A stack of glass in a camera lens must be pressed home and kept there for years on a shaking pole. The stack lies in an aluminium cell with a female 21 x 0.5 mm thread, which runs from the cell's front end to 2.9 mm below it. The top element is 20 mm across and slightly convex, with a radius of 253 mm; measured at 18 mm diameter, its face lies 2.56 mm below the cell's end. An iris housing with a 17 mm light opening closes the cell's end, and nothing may touch it or cut into the light. The part is fitted once, from the front, and must come out again for repair. 8,000 a year.

A threaded ring fits the space and can be undone. It is 2.16 mm thick, so it has about four turns of thread and ends 0.4 mm below the iris housing. Shaking could still work it loose, so a drop of weak thread locker goes on the thread; a spanner can break it for repair.

The bore is 18 mm, 0.5 mm a side wider than the light opening, and it still rests on the glass 1 mm inside the rim. The bore's edges stay unbroken, so the ring meets the convex face in one clean circle at a known diameter.

It is turned from 6061 tube and parted off. A matt etch and black anodising leave it dull, which matters for a bore so close to the light. It isn't tumbled, as that would round the edge that meets the glass. Two notches across the front, 1.5 mm wide and 0.8 mm deep, take a spanner. They leave 1.36 mm of ring below them.

The model, in FreeCAD:

```python
"""Retainer. z runs forward along the lens's axis; the cell's front end is at z = 13.9 (BASE[0])."""

import FreeCAD as App
import Part
from FreeCAD import Vector
from math import sqrt

EDGE = 0.2  # edge break
RETAINER_D = 21
NOTCH_W, NOTCH_DEPTH = 1.5, 0.8
BASE = (13.9, 21.7)
GLASS = {
    7: (20, 11.5, 253, 1.2, 59, 1.60, 38),
}
RETAINER_BORE = 18


def sag(radius, d):
    return radius - sqrt(radius**2 - d**2 / 4)


def front_face(n, d):
    """z of element n's front face at diameter d."""
    return GLASS[n][1] - sag(GLASS[n][2], d)


RETAINER = (front_face(7, RETAINER_BORE), BASE[0] - 2 * EDGE)

rear, front = RETAINER
ring = Part.makeCylinder(RETAINER_D / 2, front - rear, Vector(0, 0, rear))
ring = ring.makeChamfer(EDGE, [e for e in ring.Edges if isinstance(e.Curve, Part.Circle)])
ring = ring.cut(Part.makeCylinder(RETAINER_BORE / 2, front - rear, Vector(0, 0, rear)))

# Radial notches, open to the front
notches = Part.makeBox(
    2 * RETAINER_D, NOTCH_W, 2 * NOTCH_DEPTH, Vector(-RETAINER_D, -NOTCH_W / 2, front - NOTCH_DEPTH)
)

result = ring.cut(notches)
Part.show(result)
```
